Between a fixed handle and a fork arm that tilts, this part turns sideways by 6° each way (8° at the stops), up to five times a second, and carries the tilting motor. Take the yaw axis at the height of the pitch axis as datum: the pitch axis lies 7 mm ahead, between arm legs 10 apart; the yaw pinion (10 teeth, module 0.5, profile shift +0.42, z 3.7 to 6.1) stands 26 behind; and the pitch pinion must run 15 behind the pitch axis at x 7.7 to 10.2, on a gearmotor 10 x 21 (nose 3.5 across, two M1.6 threads 7 apart) with its outer bearing in a loose holder 9.8 across. Both pivots are 2 mm pins in flanged bushes, 3.5 x 3, the yaw hub has z −4.3 to 6.2 between its supports, a 2 x 6 magnet rides 21.7 behind and 11.7 to the right, and a 10 x 5.2 x 1 sensor board stands at x 15.8; pressing the fork on a plate puts 130 N on the pitch pin. Below and above the tilting motor, the fixed parts leave z −6.5 to 6.6. We need 20,000 a year.

Two pivots, a motor and a gear must keep their places to a few hundredths, which favours one moulding. PA6-GF30 is stiff enough for the 130 N and takes adhesive for magnet, sensor board and bearing holder.

The motor lies in a tube of 6.1 mm outer radius, about 1 mm thick. It runs on as a hood round the pinion and ends in the bearing holder's seat; its front is open, so the arm's gear can reach in. The yaw hub grows out of the tube's front, with about 1.2 mm between the two bores. Ahead of it a nose 8.25 wide carries the pitch bushes and leaves room for their flanges and a spring washer.

A flat tail, 2.2 thick, holds seven teeth of a 94-tooth wheel, enough for the small swing, and the magnet's lug. Side cores form the tube, the hood and the pitch bore. Bush seats and motor pilot are reamed in one jig.

The part in CadQuery (millimetres):

```python
"""Carrier. The brief's datum lies at x 0, y 48, z -2.5 here; y runs toward the fork, z up."""

import math
import cadquery as cq

YAW_Y = 48
PITCH_Y, PITCH_Z = 55, -2.5
DRAFT = 1
BORE_DRAFT = 0.7
PLAY = 0.1  # clearance across the motor and the sensor board, and at each end of the magnet
SMALL_CLEAR = 1.8
MOTOR_HEAD_H = 0.5
MODULE, PRESSURE_ANGLE, SHIFT, BACKLASH = 0.5, 20, 0.42, 0.1  # the sectors take the backlash
PINION_TEETH, YAW_TEETH, PITCH_TEETH = 10, 94, 50  # the sectors are parts of such wheels
YAW_SECTOR_TEETH = 7
MOTOR_D = 10
MOTOR_L = 21
MOTOR_HOLES = 7
PILOT_HOLE = 3.52  # for the motor's nose; it is reamed in one jig with the joint's pivot, which sets the gears' centres
MOTOR_WALL = 1.2
PINION_AT = MOTOR_WALL + MOTOR_HEAD_H + 0.2
PINION_W = 2.5
PINION_HUB_L = 0.25
BEARING_W = 1.5
BEARING_AT = PINION_AT + PINION_W + PINION_HUB_L
HOLDER_SEAT_D = 10.1
PITCH_MOTOR_X, PITCH_MOTOR_Y = 5.8, PITCH_Y - MODULE * (PINION_TEETH + PITCH_TEETH) / 2
PIN_L = 16
BUSH_D = 3.5
BUSH_FLANGE_T = 0.75
BUSH_PRESS = 0.03
WASHER_H = 0.25
LEAD_IN = 0.3
MAGNET_D, MAGNET_L, GLUE = 2, 6, 0.08
LUG_L, LUG_W, LUG_R, LUG_Z = 7.9, 3.9, 1.2, 0.9
YAW_MAGNET = (11.7, 26.3, 1.5)
YAW_MAGNET_TURN = math.degrees(math.atan2(YAW_MAGNET[0], YAW_Y - YAW_MAGNET[1]))
CRADLE_R, CRADLE_LEFT = 6.1, -13.3  # the tube round the pitch motor
CARRIER_TOP, TAIL_T, TAIL_Y = PITCH_Z + CRADLE_R, 2.2, 30.5
HUB_D, HUB_LOW, HUB_HIGH, NOSE_WEB, LEG_X = 6.2, -6.1, 2.7, 5.2, 5  # the arm's legs stand at LEG_X
NOSE_ENDS = (BUSH_FLANGE_T - LEG_X, LEG_X - BUSH_FLANGE_T - WASHER_H)
HOOD_WRAP = 2  # the tube runs on round the pinion to the bearing's holder, and reaches that far ahead of the shaft
HALL_X, HALL_GRIP, HALL_CHEEK = 15.8, 2, 1.1  # the slot for the pitch Hall board
HALL_T = 1
HALL_L = 10
HALL_W = 5.2
HALL_CHIP = 2.6


def tan(degrees):
    return math.tan(math.radians(degrees))


def taper(d, tip, root, draft=DRAFT):
    """An upright boss or core pin, d across at its tip, that grows toward its root."""
    h = abs(root - tip)
    return cq.Solid.makeCone(d / 2, d / 2 + h * tan(draft), h, cq.Vector(0, 0, tip), cq.Vector(0, 0, root - tip))


def lead_in(d, mouth, way):
    """The chamfer of an upright hole whose mouth looks up (way = 1) or down."""
    return taper(d - 0.2, mouth - way * (LEAD_IN + 0.1), mouth + way * 0.1, 45)


def gear_sector(teeth, shift, count, width):
    """A sector of some involute teeth, centred on +x, that is closed at the wheel's centre."""
    angle, pitch_r = math.radians(PRESSURE_ANGLE), MODULE * teeth / 2
    base_r, tip_r, root_r = pitch_r * math.cos(angle), pitch_r + MODULE * (1 + shift), pitch_r - MODULE * (1.25 - shift)
    thickness = MODULE * (math.pi / 2 + 2 * shift * math.tan(angle)) - BACKLASH

    def involute(a):
        return math.tan(a) - a

    def half(r):
        return thickness / (2 * pitch_r) + involute(angle) - involute(math.acos(min(base_r / r, 1)))

    def polar(r, a):
        return (r * math.cos(a), r * math.sin(a))

    radii, step = [root_r + (tip_r - root_r) * k / 6 for k in range(7)], 2 * math.pi / teeth
    middles = [step * (k - (count - 1) / 2) for k in range(count)]
    face = cq.Workplane("XY").lineTo(*polar(root_r, middles[0] - half(root_r)))
    for k, middle in enumerate(middles):
        rise = [polar(r, middle - half(r)) for r in radii]
        fall = [polar(r, middle + half(r)) for r in radii[::-1]]
        face = (
            face.spline(rise[1:], includeCurrent=True)
            .threePointArc(polar(tip_r, middle), fall[0])
            .spline(fall[1:], includeCurrent=True)
        )
        if k < count - 1:
            face = face.threePointArc(polar(root_r, middle + step / 2), polar(root_r, middle + step - half(root_r)))
    return face.close().extrude(width)


def magnet_groove():
    """The seat of a rod that lies along x. It is open toward -z."""
    r = MAGNET_D / 2 + GLUE
    return (
        cq.Workplane("YZ")
        .moveTo(-r, 0)
        .threePointArc((0, r), (r, 0))
        .lineTo(r, -MAGNET_D)
        .lineTo(-r, -MAGNET_D)
        .close()
        .extrude(MAGNET_L / 2 + PLAY, both=True)
    )


PITCH_HALL_REAR = PITCH_MOTOR_Y + HALL_CHIP - HALL_L

tail_z, rear, wall_x = CARRIER_TOP - TAIL_T, PITCH_MOTOR_Y - CRADLE_R, PITCH_MOTOR_X + MOTOR_WALL
post_x, post_y, post_z = HALL_X + HALL_T / 2, PITCH_HALL_REAR + (HALL_GRIP - HALL_CHEEK) / 2, PITCH_Z - HALL_W / 2
post_w, post_l = HALL_T + PLAY + 2 * HALL_CHEEK, HALL_GRIP + HALL_CHEEK
hood_end = BEARING_AT + BEARING_W
motor_face = cq.Plane(origin=(PITCH_MOTOR_X, PITCH_MOTOR_Y, PITCH_Z), xDir=(0, 0, -1), normal=(1, 0, 0))

# tube round the pitch motor
diagonal = CRADLE_R * math.sqrt(0.5)
carrier = (
    cq.Workplane("YZ", origin=(CRADLE_LEFT, 0, 0))
    .moveTo(PITCH_MOTOR_Y, CARRIER_TOP)
    .lineTo(rear - CRADLE_R * tan(DRAFT), CARRIER_TOP)
    .lineTo(rear, PITCH_Z)
    .threePointArc((PITCH_MOTOR_Y + diagonal, PITCH_Z - diagonal), (PITCH_MOTOR_Y, CARRIER_TOP))
    .close()
    .extrude(PITCH_MOTOR_X + hood_end - CRADLE_LEFT)
)

# its hood is open to the sector
carrier = carrier.cut(
    cq.Workplane("XY")
    .box(MOTOR_L, MOTOR_L, MOTOR_L, centered=(False, False, True))
    .translate((wall_x, PITCH_MOTOR_Y + HOOD_WRAP, PITCH_Z))
)

# tail: yaw sector, magnet lug and the arm of the Hall post
sector = (
    gear_sector(YAW_TEETH, -SHIFT, YAW_SECTOR_TEETH, TAIL_T)
    .rotate((0, 0, 0), (0, 0, 1), -90)
    .translate((0, YAW_Y, tail_z))
    .cut(
        cq.Workplane("XY")
        .box(2 * MOTOR_L, 2 * MOTOR_L, 2 * MOTOR_L, centered=(True, False, True))
        .translate((0, rear, 0))
    )
)
tail = (
    cq.Workplane("XY", origin=(0, 0, tail_z))
    .polyline([
        (CRADLE_LEFT, rear + 0.5),
        (CRADLE_LEFT, TAIL_Y),
        (wall_x - 1, TAIL_Y),
        (YAW_MAGNET[0] - 1.2, YAW_MAGNET[1]),
        (YAW_MAGNET[0] + 1.6, YAW_MAGNET[1] + 1),
        (YAW_MAGNET[0], post_y - post_l / 2),
        (post_x, post_y - post_l / 2),
        (post_x, post_y + post_l / 2),
        (wall_x, post_y + post_l / 2),
        (wall_x, rear + 0.5),
    ])
    .close()
    .extrude(TAIL_T)
    .union(sector)
)
lug = (
    cq.Workplane("XY")
    .box(LUG_L, LUG_W, CARRIER_TOP - LUG_Z, centered=(True, True, False))
    .edges("|Z")
    .fillet(LUG_R)
    .rotate((0, 0, 0), (0, 0, 1), YAW_MAGNET_TURN)
    .translate((YAW_MAGNET[0], YAW_MAGNET[1], LUG_Z))
)
carrier = (
    carrier.union(tail)
    .union(lug)
    .cut(magnet_groove().rotate((0, 0, 0), (0, 0, 1), YAW_MAGNET_TURN).translate(YAW_MAGNET))
)

# Hall post and its slot, both narrower toward the bottom
post = (
    cq.Workplane("XY", origin=(post_x, post_y, CARRIER_TOP))
    .rect(post_w + 0.2, post_l + 0.2)
    .extrude(post_z - HALL_CHEEK - CARRIER_TOP, taper=BORE_DRAFT)
)
slot_h = 2 * CRADLE_R
slot_grow = 2 * slot_h * tan(BORE_DRAFT)
slot = (
    cq.Workplane("XY", origin=(post_x, PITCH_HALL_REAR - PLAY + HALL_L / 2, post_z + slot_h))
    .rect(HALL_T + PLAY + slot_grow, HALL_L + slot_grow)
    .extrude(-slot_h, taper=BORE_DRAFT)
)
carrier = carrier.union(post).cut(slot)

# yaw hub
yaw_axis = cq.Plane.named("XY", origin=(0, YAW_Y, 0))
hub_low_d = HUB_D + 2 * (HUB_HIGH + HUB_LOW - 2 * PITCH_Z) * tan(DRAFT)
carrier = carrier.union(cq.Workplane(obj=taper(HUB_D, HUB_HIGH, PITCH_Z).moved(yaw_axis.location)))
carrier = carrier.union(cq.Workplane(obj=taper(hub_low_d, HUB_LOW, PITCH_Z).moved(yaw_axis.location)))

# nose with the pitch hub
nose_l = NOSE_ENDS[1] - NOSE_ENDS[0]
web = (
    cq.Workplane("YZ", origin=(NOSE_ENDS[0], (PITCH_MOTOR_Y + PITCH_Y) / 2, PITCH_Z))
    .rect(PITCH_Y - PITCH_MOTOR_Y, NOSE_WEB)
    .extrude(nose_l)
)
nose = (
    cq.Workplane("YZ", origin=(NOSE_ENDS[0], PITCH_Y, PITCH_Z))
    .circle(HUB_D / 2)
    .extrude(nose_l)
    .union(web)
    .edges("|X")
    .filter(lambda e: YAW_Y < e.Center().y < PITCH_Y)
    .fillet(1.5)
)
carrier = carrier.union(nose)

# pilot and screw holes for the gearmotor
motor_holes = (
    cq.Workplane(motor_face)
    .circle(PILOT_HOLE / 2)
    .pushPoints([(-MOTOR_HOLES / 2, 0), (MOTOR_HOLES / 2, 0)])
    .circle(SMALL_CLEAR / 2)
    .extrude(MOTOR_WALL + 0.5, both=True)
)
carrier = (
    carrier.cut(cq.Workplane(obj=taper(MOTOR_D + PLAY, 0, -MOTOR_L, 0.5).moved(motor_face.location)))
    # seat of the bearing's holder
    .cut(cq.Workplane(obj=taper(HOLDER_SEAT_D - PLAY, MOTOR_WALL, hood_end + 0.5, 0.6).moved(motor_face.location)))
    .cut(motor_holes)
)

# seats of the bushes
pitch_axis = cq.Plane(origin=(0, PITCH_Y, PITCH_Z), xDir=(0, 0, -1), normal=(1, 0, 0))
for axis, ends in ((yaw_axis, (HUB_LOW, HUB_HIGH)), (pitch_axis, NOSE_ENDS)):
    carrier = carrier.cut(
        cq.Workplane(axis).circle((BUSH_D - BUSH_PRESS) / 2).extrude((PIN_L + 1) / 2, both=True)
    )
    for end, way in zip(ends, (-1, 1)):
        carrier = carrier.cut(cq.Workplane(obj=lead_in(BUSH_D - BUSH_PRESS, end, way).moved(axis.location)))

result = carrier
```
